Please design the raised rear length of the frame's side rail for our electric shuttle cart. We need 100 a year, two per cart.

Datum: x from the front kingpins, z from the road. The rail lies level with its axis at z 490. At x 2,702 its axis meets that of a 50 wide × 100 high × 2.5 tube, which climbs from the front at 60°. A 40 mm square cross tube lies on top at x 2,790, and another underneath at x 3,270. Two 40 mm square seat posts stand on it at x 3,090 and 3,210, and a buffer post hangs below at x 2,880. Nothing may pass x 3,320.

The worst load comes over a hump: the spring pushes up with 6 kN at x 3,270. It works outdoors, in road spray.

The rail is a cantilever behind the climbing tube, so the joint at x 2,702 decides the section. 6 kN at 568 mm is 3.4 kN·m. Carrying on the same 50 × 100 × 2.5 box gives about 18 cm³ and 187 MPa, against 355 for S355. The equal section also lets the two walls meet all round the weld.

A sawn length is enough. The front end is cut at 30°, half the 60° bend, so that both tubes show the same face at the joint. This makes the top edge 58 mm longer than the bottom one. The rear end is square at x 3,295, which leaves 5 mm of rail behind the lower cross tube for its weld. Length on the axis is 593 mm.

There are no holes, as every neighbour is welded on. The 50 mm width leaves 5 mm each side of the 40 mm posts. That is the tube's rounded corner, but it drops only 0.7 mm in the first 2.5 mm, so a small fillet still lands on it. The rail is powder-coated with the finished frame. Powder hardly reaches the inside, and with an open rear end road spray would rust the 2.5 mm wall unseen. So after coating, cavity wax is sprayed in from that end along the whole rail, and a plastic plug for 50 × 100 × 2.5 tube then closes it. The plug alone wouldn't do, as the front end opens into the climbing tube and damp can still come up from there. The plug's 5 mm head ends at x 3,300, within the limit.

The part in OpenSCAD (millimetres):

```openscad
// Rear rail. The origin is on its axis at the front joint: x 2,702 from the kingpins, z 490 from the road.

$fn = 96;

RAIL = [50, 100, 2.5];
RAIL_Z = 235;
KICK_X = 2555;
KICK = 60;
REAR_RAIL_Z = 490;
RAIL_END = 3295;  // after coating, waxed inside from this end and plugged

KICK_L = (REAR_RAIL_Z - RAIL_Z) / sin(KICK);
KICK_TOP_X = KICK_X + KICK_L * cos(KICK);

module centred(long, wide, r) {
    offset(r = r) square([long - 2 * r, wide - 2 * r], center = true);
}

module box_section(section) {
    w = section[0];
    h = section[1];
    wall = section[2];
    difference() {
        centred(w, h, 2 * wall);
        centred(w - 2 * wall, h - 2 * wall, wall);
    }
}

// A length of box tube along x, its ends sawn at these bevels.
module box_tube(section, start, end, bevels) {
    extra = section[1];
    intersection() {
        translate([start - extra, 0, 0])
            rotate([90, 0, 90])
                linear_extrude(end - start + 2 * extra)
                    box_section(section);
        rotate([90, 0, 0])
            linear_extrude(2 * extra, center = true)
                polygon([
                    [start - extra * tan(bevels[0]), -extra],
                    [end - extra * tan(bevels[1]), -extra],
                    [end + extra * tan(bevels[1]), extra],
                    [start + extra * tan(bevels[0]), extra]
                ]);
    }
}

box_tube(RAIL, 0, RAIL_END - KICK_TOP_X, [-KICK / 2, 0]);
```
